- A gas spring pulls on the crank of a robot's lower arm through a steel eye on a pin. The crank has two ears, one on each side of the eye, and this part lines one ear.
- Datum: the ear's milled outer face.
- The ear is 40 mm thick, with a finished bore of Ø48. Its inner face is rough casting.
- The eye's flat side lies 47 mm in from the datum. It rocks as the arm swings, and must be guided sideways with about 0.5 mm of play.
- The pin is Ø40, with a head of Ø56 that is drawn against this part from outside.
- Load: the spring's 72 kN, shared by two ears, so 36 kN each.
- Needed: 240 a year.

The eye needs a smooth, well-placed face to rub on, and the ear's inner side is rough casting. The bush therefore runs right through the ear and past it. It ends 46.5 mm from the milled datum, which leaves the eye its 0.5 mm and keeps it at least 6.5 mm off the iron.

A flange 3 mm thick and Ø58 stops the bush at the datum and carries the pin's Ø56 head. The outside is 48.04 mm, a 0.04 mm press in the bore. The two bushes are reamed in line to 40 mm once they are pressed in, which leaves a wall of 4 mm. The bore is therefore turned to 39.7 mm first. Turned to 40 mm at once, it would have no stock for that: the press closes it by only about 0.03 mm, too little for a reamer to bring the pair into line.

Phosphor bronze rubs well against steel. The pressure under the pin is modest, counted over the 40 mm that the ear backs: 36,000 / (40 × 40) = 22.5 MPa. The flange sets the size of the bar, so turning from hollow bar of 60 over 38 mm makes chips of about two thirds of it; solid bar would lose nearly four fifths.

The part in CadQuery (millimetres):

```python
"""Crank bush."""

import cadquery as cq

LEAD = 0.5  # chamfer of the bush's outside corners

EYE_HALF = 31
PIN = 40
CRANK_HALF = 78
EYE_FLOAT = 0.5
BUSH_FLANGE = 3
BUSH_PRESS = 0.04
BUSH_REAM = 0.3  # left in the bore, for reaming to the pin's size in place
CRANK_BORE = 48


def eye_bush(pin, d, half):
    """Pressed into an ear from its outer face, z = 0, up to its flange; the pair is then reamed in line."""
    end = EYE_HALF + EYE_FLOAT - half
    barrel = cq.Workplane("XY").circle((d + BUSH_PRESS) / 2).extrude(end)
    return (
        cq.Workplane("XY")
        .circle((d + 10) / 2)
        .extrude(BUSH_FLANGE)
        .faces("<Z")
        .edges()
        .chamfer(LEAD)
        .union(barrel)
        .faces(">Z")
        .workplane(origin=(0, 0, BUSH_FLANGE))
        .hole(pin - BUSH_REAM)
        .faces("<Z or >Z")
        .edges()
        .chamfer(LEAD)
    )


result = eye_bush(PIN, CRANK_BORE, CRANK_HALF)
```
